Design the turning die of a hand crimper for copper cable lugs. Two identical wheels face each other, and each holds half of six hexagons: 16.5, 14.2, 11.5, 10.4, 9.2 and 7.7 mm across flats. Measured from the wheel's centre:

- It turns on an 11.94 mm axle, between plates 10.2 mm apart.
- The two wheels meet 29 mm out, at the middle of the crimp.
- A 5 mm pin, 13 mm out and opposite the working die, enters 4.4 mm from one face to lock each position. It must take no crimp load.
- A fixed sleeve leaves 33.5 mm of radius for turning.
- The plates hide everything more than 12.7 mm behind the meeting face.

The crimp must be at least 4 mm wide; the largest lug needs 8 kN per millimetre of it. The wheel must carry 40 kN. The user has to tell the sizes apart from either side. Make it fit both jaws. Quantity: 10,000 a year.

Six dies, 60° apart, make a hexagon 58 mm across flats. Its corners are rounded to 4 mm, so they sweep 32.9 mm. It is 10 mm thick for axle pressure, 40,000/(11.94 × 10) = 335 MPa, but each die is flared from both faces to a 4.5 mm land, which keeps the largest lug to 36 kN.

The material is 42CrMo4 plate, laser cut, milled in one set-up so that dies, slots and bore agree, then hardened, bore ground and chromed. Die corners have a radius of a fifth of the hexagon, at least 1.8 mm, against cracks. Lips are rounded to 1 mm.

The six slots are 5.06 mm wide and 0.4 mm longer radially, so crimp load goes to the axle and not to the pin. Behind the largest die 5 mm of steel remains before the slot at the land, and 3.4 mm at the faces. One to six dots behind each die, on both faces, show below the plates. Through slots and equal faces let the wheel serve either jaw.

The model, in FreeCAD:

```python
"""Die wheel."""

import FreeCAD as App
import Part
from FreeCAD import Vector
from math import cos, radians, sin, sqrt, tan

AXLE_D = 12
PLAY = 0.06  # of each ground fit
WHEEL_AF, WHEEL_R = 58, 4
WHEEL_T = 10
DIES = [16.5, 14.2, 11.5, 10.4, 9.2, 7.7]  # across flats of the crimp on metric copper tube lugs (AS/NZS 4325.1) of 120, 95, 70, 50, 35, 25 mm2
DIE_STEP = 360 / len(DIES)
Z = Vector(0, 0, 1)
DIE_PLACES = [
    App.Placement(Vector(), App.Rotation(Z, -k * DIE_STEP)) * App.Placement(Vector(0, -WHEEL_AF / 2, 0), App.Rotation())
    for k in range(len(DIES))
]  # the middle of each flat
DIE_LAND, DIE_FLARE, DIE_LIP_R = 4.5, 30, 1
DIE_ROUND, DIE_LEAST_R = 0.2, 1.8  # corner radius per mm across flats, against cracks, and the least that the cutter leaves
MARK_BALL, MARK_DEPTH, MARK_PITCH, MARK_BACK = 2.381, 0.3, 2.2, 3  # a 3/32 inch ball sinks one to six dots behind each die, for its number
INDEX_R, INDEX_D = 13, 5
INDEX_HOLE, INDEX_SLOT = INDEX_D + PLAY, 0.4  # the wheel's holes are this much longer radially, so that the pin takes no crimp load


def polygon_face(points):
    return Part.Face(Part.makePolygon(points + points[:1]))


def hexagon(across_flats):
    """A prism as thick as the wheel, centred, with two corners on the x axis."""
    corners = [
        Vector(cos(radians(60 * i)), sin(radians(60 * i)), 0) * (across_flats / sqrt(3)) + Vector(0, 0, -WHEEL_T / 2)
        for i in range(6)
    ]
    return polygon_face(corners).extrude(Vector(0, 0, WHEEL_T))


def upright_edges(shape):
    return [edge for edge in shape.Edges if abs(edge.CenterOfMass.z) < 0.001]


def die_radius(across_flats):
    return max(DIE_ROUND * across_flats, DIE_LEAST_R)


def die_hexagon(across_flats):
    """The finished crimp, centred on a wheel's flat: each wheel holds a true half of it."""
    prism = hexagon(across_flats)
    inner = [edge for edge in upright_edges(prism) if edge.CenterOfMass.y > across_flats / 4]
    return prism.makeFillet(die_radius(across_flats), inner)


def die_flares(across_flats):
    depth = WHEEL_T / 2
    grow = depth * tan(radians(DIE_FLARE))
    radius = die_radius(across_flats)
    y = across_flats / 2 - radius
    x = y / sqrt(3)  # x, y: centre of the corner radius

    def outline(grow, z):
        """The hexagon, with a notch for each rounded corner."""
        flat, r = across_flats / 2 + grow, radius + grow
        right = [
            Vector(flat / sqrt(3), -flat, z),
            Vector(2 * flat / sqrt(3), 0, z),
            Vector(x + r * cos(radians(30)), y + r * sin(radians(30)), z),
            Vector(x, y, z),
            Vector(x, y + r, z),
        ]
        return right + [Vector(-p.x, p.y, z) for p in reversed(right)]

    low = outline(0, DIE_LAND / 2)  # narrows to the land
    high = outline(grow, DIE_LAND / 2 + depth)
    sides = [polygon_face([low[i - 1], low[i], high[i], high[i - 1]]) for i in range(len(low))]
    core = Part.Solid(Part.Shell([polygon_face(low), polygon_face(high)] + sides))

    corners = [
        Part.makeCone(radius, radius + grow, depth, centre, Z, 60).rotated(centre, Z, start)
        for centre, start in ((Vector(x, y, DIE_LAND / 2), 30), (Vector(-x, y, DIE_LAND / 2), 90))
    ]
    flare = core.multiFuse(corners)
    return [flare, flare.mirror(Vector(), Z)]


def die_marks(k):
    return [
        Vector((dot - k / 2) * MARK_PITCH, DIES[k] / 2 + MARK_BACK, side * (WHEEL_T / 2 + MARK_BALL / 2 - MARK_DEPTH))
        for dot in range(k + 1)
        for side in (1, -1)
    ]


def index_slot():
    r = INDEX_HOLE / 2
    near, far = INDEX_R - INDEX_SLOT / 2, INDEX_R + INDEX_SLOT / 2
    z = -WHEEL_T / 2
    outline = Part.Wire(
        [
            Part.Arc(Vector(far, -r, z), Vector(far + r, 0, z), Vector(far, r, z)).toShape(),
            Part.LineSegment(Vector(far, r, z), Vector(near, r, z)).toShape(),
            Part.Arc(Vector(near, r, z), Vector(near - r, 0, z), Vector(near, -r, z)).toShape(),
            Part.LineSegment(Vector(near, -r, z), Vector(far, -r, z)).toShape(),
        ]
    )
    return Part.Face(outline).extrude(Vector(0, 0, WHEEL_T))


wheel = hexagon(WHEEL_AF)
wheel = wheel.makeFillet(WHEEL_R, upright_edges(wheel))

for die, across_flats in zip(DIE_PLACES, DIES):
    wheel = wheel.cut(die_hexagon(across_flats).transformed(die.toMatrix()))

lips = []
for die, across_flats in zip(DIE_PLACES, DIES):
    for side in (1, -1):
        lip = die.multVec(Vector(side * across_flats / sqrt(3), 0, 0))
        lips.append(min(upright_edges(wheel), key=lambda edge: (edge.CenterOfMass - lip).Length))
wheel = wheel.makeFillet(DIE_LIP_R, lips)

wheel = wheel.cut(Part.makeCylinder(AXLE_D / 2, WHEEL_T, Vector(0, 0, -WHEEL_T / 2)))
for k in range(len(DIES)):
    wheel = wheel.cut(index_slot().rotated(Vector(), Z, 90 + k * DIE_STEP))

for k, across_flats in enumerate(DIES):
    place = DIE_PLACES[k].toMatrix()
    for flare in die_flares(across_flats):
        wheel = wheel.cut(flare.transformed(place))
    for mark in die_marks(k):
        wheel = wheel.cut(Part.makeSphere(MARK_BALL / 2, DIE_PLACES[k].multVec(mark)))

result = wheel.removeSplitter()
Part.show(result)
```
